Where data bundles leave an overhead runway they must turn from level to hanging without a kink. Please design the guide that carries them round: two a rack, 4,000 a year, indoors.

It sits on a rung of rectangular tube, 25 mm wide and 13 mm high with outside corners of 2.5 mm radius, whose top face is the datum. The rung has two holes for 4 mm blind rivets, 200 mm apart on its centreline. The runway's rails are 285 mm apart inside, and the next rung begins 227 mm from this one's centreline.

No cable may bend tighter than 90 mm radius on it. The bundles hang from its far end and weigh up to 15 kg; they pull away from the rung as well as down. Installers want to tie them to the guide.

The bend limit is 90 mm, so I roll a 2 mm DC01 sheet to 102 mm inside, which gives 104 mm on the face where the cables lie. The curve turns through 80° and ends in a straight tail of 20 mm with five 6 mm holes for ties.

The sheet is 254 mm wide, about 15 mm clear of each rail. The bundles hang some 102 mm out from the rung's edge: 147 N x 0.102 m = 15 N m. Across the full width that is about 90 MPa, where DC01 yields from 140. The guide tips about the end of the rung's flat top, where the corner's radius begins, 10 mm from the rivets: 147 N x 0.104 m = 15.3 N m, so the two rivets hold it down with about 765 N each.

A lip bent down over the rung's back takes the pull away from the rung, so the rivets need not carry it in shear. The rivet holes are 4.8 mm, to allow for error in the 200 mm spacing.

The blank is laser-cut, rolled, and the lip bent on the brake. The curve has no holes in it, so it rolls evenly. Powder coat covers the edges.

The part in CadQuery (millimetres):

```python
"""Drop-out. Lies on a rung whose top is at z = 0, and falls away toward +x."""

from math import cos, radians, sin
import cadquery as cq

TIE_D = 6
RUNG_W = 25
RUNG_H = 13
DROP_W, DROP_R, DROP_ANGLE, DROP_FLAT, DROP_TAIL, DROP_TIE_PITCH = 254, 102, 80, 10, 20, 51
DROP_T, DROP_RIVET_PITCH, DROP_HOLE = 2, 200, 4.8

t, mid, a = DROP_T, DROP_T / 2, radians(DROP_ANGLE)
lip, r = -RUNG_W / 2 - mid, DROP_R + mid
bend = t + mid  # radius of the lip's bend, at mid-thickness
outer, inner = DROP_R + t, DROP_R
tail = cq.Plane(
    origin=(DROP_FLAT + r * sin(a), 0, r * cos(a) - DROP_R),
    xDir=(cos(a), 0, -sin(a)),
    normal=(sin(a), 0, cos(a)),
)

drop = (
    cq.Workplane("XZ")
    .moveTo(lip - mid, -RUNG_H)
    .lineTo(lip - mid, mid - bend)
    .tangentArcPoint((lip + bend, t), relative=False)
    .lineTo(DROP_FLAT, t)
    .tangentArcPoint((DROP_FLAT + outer * sin(a), outer * cos(a) - DROP_R), relative=False)
    .line(DROP_TAIL * cos(a), -DROP_TAIL * sin(a))
    .line(-t * sin(a), -t * cos(a))
    .lineTo(DROP_FLAT + inner * sin(a), inner * cos(a) - DROP_R)
    .tangentArcPoint((DROP_FLAT, 0), relative=False)
    .lineTo(lip + bend, 0)
    .tangentArcPoint((lip + mid, mid - bend), relative=False)
    .lineTo(lip + mid, -RUNG_H)
    .close()
    .extrude(DROP_W / 2, both=True)
)

rivet_holes = (
    cq.Workplane("XY")
    .rarray(1, DROP_RIVET_PITCH, 1, 2)
    .circle(DROP_HOLE / 2)
    .extrude(2 * t, both=True)
)
tie_holes = (
    cq.Workplane(tail)
    .center(DROP_TAIL / 2, 0)
    .rarray(1, DROP_TIE_PITCH, 1, 5)
    .circle(TIE_D / 2)
    .extrude(t, both=True)
)

result = drop.cut(rivet_holes).cut(tie_holes)
```
